In a linear axis, a carriage holds guide blocks on both flanks of a sliding beam. This plate joins the two far blocks to the deck and sets the carriage's alignment. Datum: carriage middle x = 0, beam's middle y = 0, beam's underside z = 0.
- Two blocks, faces at y = 47.5, centred at x ±89, z 32; 34 high, upper edge the reference. M4 threads 6 deep on 26 × 26.
- Deck: underside z = 63, x ±131, outer edge y = 60. M5 screws at x ±65 and ±116, and 6 mm dowels at x ±89, all at y = 54.
- The beam reaches y = 40.
- Sensor bracket on the outer face: M4 screws at (x, z) −40, 36; 89, 36; and 0, 27, which also earths the carriage, so its thread is kept free of anodising. Sensor nuts behind it, 13 across flats and 4 thick, at x −48, −24 and 24, z 9.
- Load: about 105 N per block, up or down. 400 a year.

This plate is the carriage's reference, so the faces that touch blocks and deck have to be true to one another. I mill it from 6061 flat bar. The earth screw's hole at 0, 27 is tapped only after anodising, which leaves its thread bare.

The section is a thick L. Below, it is 12.5 mm thick, from the blocks' faces out to the deck's edge. At z = 49 it steps inward to y = 41, 1 mm from the beam. The underside of that step sits on the blocks' reference edges and sets the height, and the widened top gives the deck a seat 19 mm wide. The dowel holes are 5.98 mm, so the pins stay in this plate.

Eight M4 screws go through to the blocks. Their heads are sunk 5.4 mm, which leaves 7.1 mm of metal, so a 12 mm screw enters the block by 4.9 mm. The lower edge stops at z = 14. The sensor nuts reach z = 16.5, so a notch from x −63 to 39 rises to z = 18.

The part in CadQuery (millimetres):

```python
"""Rear side plate. The master side, seated on its blocks' reference edge and dowelled to the deck; it carries the sensor bracket"""

import cadquery as cq

BOTH = (-1, 1)
LEAD_IN = 0.5
PITCH = {3: 0.5, 4: 0.7, 5: 0.8, 6: 1, 8: 1.25, 12: 1.75}
TAP_DRILL = {3: 2.5, 4: 3.3, 5: 4.2, 6: 5, 8: 6.8, 12: 10.2}
CLEAR = {3: 3.4, 4: 4.5, 5: 5.5, 6: 6.6}
SINK_D = {3: 6, 4: 7.5, 5: 9.5, 6: 11}
RUN_ON = 2.5  # pitches of drilled hole under a blind thread
REAM_STOCK, REAM_RUN_ON = 0.2, 0.6
BEAM_W = 80
RAIL_Z = 32
SEAT_Y = 23.5
BLOCK_W = 34
BLOCK_H = 24
BLOCK_X = 89
BLOCK_SINK = 5.4
BLOCK_HOLES = (26, 26)
BLOCK_Y = SEAT_Y + BLOCK_H
CARRIAGE_L = 262
CARRIAGE_W = 120
DECK_Z = 63
SIDE_Z, SIDE_GAP = 14, 1
NOTCH_X, NOTCH_Z, NOTCH_R = (-63, 39), 18, 7  # room for the sensors' nuts
LEDGE_Y = 54
LEDGE_THREAD = 13.5
REAR_LEDGE_XS = (-116, -65, 65, 116)  # the deck's screws, clear of the gearbox's mounting ears above the deck
DOWEL_D = 6
DOWEL_TIGHT_D = 5.98
DOWEL_DEPTH = 6.5
BRACKET_SCREWS = ((-40, 36), (BLOCK_X, 36))
EARTH_SCREW = (0, 27)


def grid(us, vs):
    return [(u, v) for u in us for v in vs]


def mirrored(value):
    return (-value, value)


def block_holes():
    return grid(mirrored(BLOCK_HOLES[0] / 2), mirrored(BLOCK_HOLES[1] / 2))


def block_screws():
    """(x, z) of the eight screws of one side."""
    return [(s * BLOCK_X + x, RAIL_Z + z) for s in BOTH for x, z in block_holes()]


def make_side_plate(ledge_xs, over_blocks):
    """A plate as it stands on the far side; its shoulder lies over the blocks' reference edge."""
    inner, outer, shoulder = BEAM_W / 2 + SIDE_GAP, CARRIAGE_W / 2, RAIL_Z + BLOCK_W / 2 + over_blocks
    return (
        cq.Workplane("YZ")
        .polyline([(BLOCK_Y, SIDE_Z), (outer, SIDE_Z), (outer, DECK_Z), (inner, DECK_Z), (inner, shoulder), (BLOCK_Y, shoulder)])
        .close()
        .extrude(CARRIAGE_L / 2, both=True)
        .copyWorkplane(cq.Workplane("ZX", origin=(0, outer, 0)))
        .pushPoints([(z, x) for x, z in block_screws()])
        .cboreHole(CLEAR[4], SINK_D[4], BLOCK_SINK, outer - BLOCK_Y)
        .copyWorkplane(cq.Workplane("XY", origin=(0, 0, DECK_Z)))
        .pushPoints([(x, LEDGE_Y) for x in ledge_xs])
        .cboreHole(TAP_DRILL[5], 5, LEDGE_THREAD, LEDGE_THREAD + RUN_ON * PITCH[5])
    )


blank, outer, (left, right) = make_side_plate(REAR_LEDGE_XS, 0), CARRIAGE_W / 2, NOTCH_X
dowels = [(x, LEDGE_Y) for x in mirrored(BLOCK_X)]
notch = (
    cq.Workplane("XY")
    .box(right - left, outer - BLOCK_Y, NOTCH_Z, centered=False)
    .edges("|Y")
    .fillet(NOTCH_R)
    .translate((left, BLOCK_Y, 0))
)
plate = (
    blank.copyWorkplane(cq.Workplane("XY", origin=(0, 0, DECK_Z)))
    .pushPoints(dowels)
    .cskHole(DOWEL_TIGHT_D, DOWEL_TIGHT_D + 2 * LEAD_IN, 90, DOWEL_DEPTH)
    .pushPoints(dowels)
    .hole(DOWEL_D - REAM_STOCK, DOWEL_DEPTH + REAM_RUN_ON)
    .copyWorkplane(cq.Workplane("ZX", origin=(0, outer, 0)))
    .pushPoints([(z, x) for x, z in (*BRACKET_SCREWS, EARTH_SCREW)])
    .hole(4, outer - BLOCK_Y)
    .cut(notch)
)

result = plate
```
